Please design the front cover of a keyless drill chuck. The user turns it by hand, and its inside wedges three jaws onto the drill. All positions are from its rear face, toward the drill.

It sits on a shell: shoulder at 0, 40 mm outside; spigot 36.97 mm to 2; M36 × 1 right-hand male thread from 3.6 to 10.5. It must come off for cleaning.

The jaws' backs slide on a cone of 20 degree half-angle, 17.6 mm in diameter at 40.9 and widening rearward. They use it from 18 forward. Open, their heels sweep a radius of 17.3 from 11 forward. Closed, their tips reach 48, and at least 5 mm must show. A guide between the jaws stays inside that cone and ends at 40.2.

Each jaw presses on the cone with 6 kN, and total thrust is 9.2 kN forward. Hands are oily and give 3 to 5 N m. Keep within 48 mm diameter. Build rate: 8,000 a year.

The jaws rub on the cone at high pressure while the rest of the hood works as a strong ring, so 16MnCr5 suits it: turned from bar, case-hardened, and the cone and the rear bore ground afterwards in one clamping.

A 37.00 mm bore, 2.3 mm deep, centres the hood on the spigot, and the thread pulls it against the shoulder. Opening the jaws turns the hood the way it unscrews, and at the end of their travel a hand's 5 N m comes on this thread. Tightening alone might not hold it: 15 N m clamps the shoulder with only about 3 kN, and the jaws' 9.2 kN relieves it at every grip, so the clamping can settle. I therefore lock the thread with a low-strength threadlocker, on a third of its circumference. On an M10 nut, 8 mm high, such a threadlocker takes about 6 N m to break loose. This thread, with 6.2 mm engaged, would take 6 × (36/10)² × 6.2/8 = 60 N m all round, so a third gives about 20 N m, four times the hand's. It goes on the shell's thread, wiped free of oil and grease, where the hood pushes any excess away from the jaws, and it cures before the chuck is used. The hood is tightened to 15 N m with a strap wrench, while a second one holds the shell; otherwise the shell turns too and the jaws jam at the end of their travel. The same two wrenches take it off for cleaning, at about 35 N m, and the cleaned thread then gets fresh threadlocker. The grinding wheel must stop in the rear 3 mm of the cone, which the jaws don't use. Behind the cone, a 36.4 mm chamber gives the thread tool room to run out, and clears the open jaws' heels. The wall that carries the thrust is thinnest there, 2.95 mm under the knurl. Its 365 mm² carry the thrust at 25 MPa.

In front, the outside tapers much like the inside, which keeps about 6 mm of wall around the front half of the cone. The cone ends in a short 17.6 mm mouth instead of a sharp edge. At 42 mm long, the hood leaves 6 mm of closed jaw showing.

The grip is a raised diamond knurl, 43 mm in diameter and 19 mm long. There 3 N m takes 140 N.

The model, in build123d:

```python
"""Hood."""

from math import cos, radians, sin, tan
from build123d import *

play = 0.03  # the cone is this much wider than the jaws' backs, in diameter
edge = 0.3
closed_l, cone_angle = 92, 20
knurl_pitch, knurl_teeth, knurl_depth = 1.2, 96, 0.35
ring_l = 13.5
ring_gap = 0.5
ring_z = 2  # these three and band_end place the hood from the back of the chuck
band_end = 28
register_d, register_l = 37, 2  # centres the hood
hood_thread = 36  # ISO M36 x 1, locked with low-strength threadlocker
hood_d, hood_l, hood_rear_d = 43, 42, 40.4
knurl_start, knurl_end = 3.5, 22.5
land_d, land_end = 41.5, 26
nose_d, nose_chamfer, mouth_d = 29.3, 0.8, 17.6
hood_thread_end, chamber_d = 10.5, 36.4
tip_r = 6.2
slope = tan(radians(cone_angle))
tail_l = ring_z + ring_l
shell_z = tail_l + ring_gap
hood_z = shell_z + band_end
hood_root_d = hood_d - 2 * knurl_depth
land_start = knurl_end + (hood_root_d - land_d) / 2


def cone_z(d):
    """Where the cone of the jaws' backs has the diameter d, from the back of the chuck."""
    return closed_l - (d / 2 - tip_r) / slope


def radii(*points):
    """Half section from (diameter, z) corners."""
    return [(d / 2, z) for d, z in points]


def diamond_knurl(d, start, end):
    """Solid drum of raised diamonds, d over their points (DIN 82 RGE)."""
    rows = round((end - start) / knurl_pitch)

    def corner(i, j):
        sunk = 0 if (i + j) % 2 == 0 and 0 < j < rows else knurl_depth - 0.02  # the roots lie just above the core
        a = radians(i * 180 / knurl_teeth)
        return (d / 2 - sunk) * cos(a), (d / 2 - sunk) * sin(a), start + (end - start) * j / rows

    flanks = [[corner(i, j), corner(i + side, j), corner(i, row)]
              for j in range(rows + 1) for i in range(j % 2, 2 * knurl_teeth, 2)
              for side in (-1, 1) for row in (j - 1, j + 1) if 0 <= row <= rows]
    ends = [[corner(i, j) for i in range(2 * knurl_teeth)] for j in (0, rows)]
    return Solid(Shell([Face(Wire.make_polygon(corners)) for corners in flanks + ends]))


with BuildPart() as inside:
    with BuildSketch(Plane.XZ):
        Polygon(*radii(
            (0, 0), (register_d + 2 * edge, 0), (register_d, edge), (register_d, register_l + edge),
            (hood_thread, register_l + edge + (register_d - hood_thread) / 2), (hood_thread, hood_thread_end),
            (chamber_d, hood_thread_end), (chamber_d, cone_z(chamber_d - play) - hood_z),
            (mouth_d, cone_z(mouth_d - play) - hood_z), (mouth_d, hood_l - edge),
            (mouth_d + 2 * edge, hood_l), (0, hood_l)), align=None)
    revolve(axis=Axis.Z)
with BuildPart() as hood:
    with BuildSketch(Plane.XZ):
        Polygon(*radii(
            (0, 0), (hood_rear_d, 0), (hood_root_d, knurl_start), (hood_root_d, knurl_end), (land_d, land_start),
            (land_d, land_end), (nose_d, hood_l - nose_chamfer), (nose_d - 2 * nose_chamfer, hood_l),
            (0, hood_l)), align=None)
    revolve(axis=Axis.Z)
    add(diamond_knurl(hood_d, knurl_start, knurl_end), clean=False)
    add(inside.part, mode=Mode.SUBTRACT, clean=False)

result = hood.part
```
